Fine adjustment of a machine's height is done with a handwheel, and this bracket holds its shaft; ten a year. Distances are from the shaft's axis, which must lie 16 mm above the top of a 60 mm wide beam. The beam ends 82 mm in front of the axis, and has T-slots for M6 nuts at 97 and 127 mm. The 12 mm shaft runs in two flanged bushes, 18 mm outside, each with 9 mm in its seat. A toothed belt pulls the shaft toward the beam, and its tension is set by shifting the bracket about 5 mm either way. A 32 mm graduated dial turns beside the bracket and needs a mark to be read against from above. On the other side a belt guard stands on two M4 pillars, at 35 and 115 mm. The handwheel sits beyond the guard, 80 mm to the side of the bracket's middle. Allow 100 N from a leaning hand.

The shaft sits 16 mm above the beam, so a 32 mm square bar laid on it has its middle at the right height. The bracket is 160 mm of 6061 bar, sawn off, with little work left to do.

Two slots, 17 × 9 mm, lie over the beam's T-slots. An M6 screw can shift 11 mm in them, which covers the belt's tensioning. Its 10 mm head would bear on only 0.5 mm at each side of the slot, so a washer 22 mm wide and 2 mm thick goes under it.

The 18 mm seat is reamed straight through, so both bushes are in line, with 14 mm of free bore between them. A bush is pressed in from each face, so the bore has a 0.5 mm chamfer at both ends; with one on the dial's side only, the guard's bush would start on a sharp edge, which could shave it or set it askew. A hand leaning with 100 N bends the bar at the beam's edge with 8,200 N mm, only 1.5 MPa. Since the wheel is 80 mm to the side, the hand also twists the bar with 8,000 N mm, or 1.2 MPa of shear. Together they equal 2.5 MPa of plain tension, still next to nothing for 6061. Height decides the section here, not strength.

The dial has the same 32 mm as the bar, so its rim is level with the bar's top. A V-groove 0.3 mm deep across the top, right above the axis, is the mark. Two M4 threads, 10 mm deep, take the guard's pillars.

CAD program (CadQuery, mm):

```python
"""Handwheel bracket."""

import math
import cadquery as cq

PITCH = {3: 0.5, 4: 0.7, 5: 0.8, 6: 1, 8: 1.25, 10: 1.5}  # ISO metric coarse
TAP_DRILL = {3: 2.5, 4: 3.3, 5: 4.2, 6: 5, 8: 6.8, 10: 8.5}
LEAD_IN = 0.5  # chamfer on seats and shaft ends
CELL = 30
HALF = CELL / 2
CASTOR_H = 122
CASTOR_PLATE = (100, 50, 12)
RAIL_Z = CASTOR_H + CASTOR_PLATE[2]  # underside
BEAM_Z = RAIL_Z + CELL  # underside of the lower beam
POST_Z, POST_L = BEAM_Z + 2 * CELL, 620
POST_TOP = POST_Z + POST_L
HEAD_Z = POST_TOP - CELL
ARM_TOP = POST_TOP + CELL
TOP_BEAM_X = (27, 225)
TOP = ARM_TOP + CELL
SCREW_X = -124
SHAFT_Z = HEAD_Z
BUSH_D = 18
T5 = 5
LIFT_TEETH, LIFT_BELT_TEETH, HAND_BELT_TEETH = (16, 20), 66, 223
STEPPER_Z = 920
HAND_BRACKET, HAND_BRACKET_SLOT = (160, 32, 2 * (STEPPER_Z - TOP)), (17, 9)
HAND_GUARD_POSTS = (-115, -35)
INDEX_DEPTH = 0.3


def centres(pitch, links, teeth, radii):
    """The distance between two wheels that a belt or chain of so many pitches needs."""
    c = pitch * (links - sum(teeth) / 2) / 2
    for _ in range(8):
        a = math.asin((radii[0] - radii[1]) / c)
        c = pitch * (links - sum(teeth) / 2 - (teeth[0] - teeth[1]) * a / math.pi) / 2 / math.cos(a)
    return c


def t5_radius(teeth):
    return teeth * T5 / 2 / math.pi


LIFT_BELT_C = centres(T5, LIFT_BELT_TEETH, LIFT_TEETH, [t5_radius(n) for n in LIFT_TEETH])
STEPPER_X = SCREW_X - math.sqrt(LIFT_BELT_C ** 2 - (STEPPER_Z - SHAFT_Z) ** 2)
HAND_BELT_C = T5 * (HAND_BELT_TEETH - LIFT_TEETH[0]) / 2
HAND_X = STEPPER_X + HAND_BELT_C


def tapped(body, size, depth, face, points):
    """A thread of that depth; the drill goes three pitches further."""
    return (
        body.copyWorkplane(face)
        .pushPoints(points)
        .hole(TAP_DRILL[size], depth + 3 * PITCH[size])
        .copyWorkplane(face)
        .pushPoints(points)
        .hole(size, depth)
    )


HAND_BRACKET_FRONT = TOP_BEAM_X[1] - CELL - HAND_X
HAND_BRACKET_SCREWS = [TOP_BEAM_X[1] + x - HAND_X for x in (-HALF, HALF)]

top = cq.Workplane("XY", origin=(0, 0, HAND_BRACKET[2] / 2))
guard_side = cq.Workplane("XZ", origin=(0, -HAND_BRACKET[1] / 2, 0))

bracket = (
    cq.Workplane("XY", origin=(HAND_BRACKET_FRONT, 0, 0))
    .box(*HAND_BRACKET, centered=(False, True, True))
    .copyWorkplane(top)
    .pushPoints([(x, 0) for x in HAND_BRACKET_SCREWS])
    .slot2D(*HAND_BRACKET_SLOT)  # the belt is tightened here
    .cutBlind(-HAND_BRACKET[2])
    .copyWorkplane(guard_side)
    .pushPoints([(0, HAND_BRACKET[2] / 2)])
    .polygon(4, 2 * INDEX_DEPTH)  # the index for the dial
    .cutBlind(-HAND_BRACKET[1])
    .copyWorkplane(guard_side)
    .pushPoints([(0, 0)])
    .hole(BUSH_D)
)
# lead-in for the bush on both sides
bracket = bracket.faces("<Y or >Y").edges("%CIRCLE").chamfer(LEAD_IN)
bracket = tapped(bracket, 4, 10, guard_side, [(x, 0) for x in HAND_GUARD_POSTS])

result = bracket
```
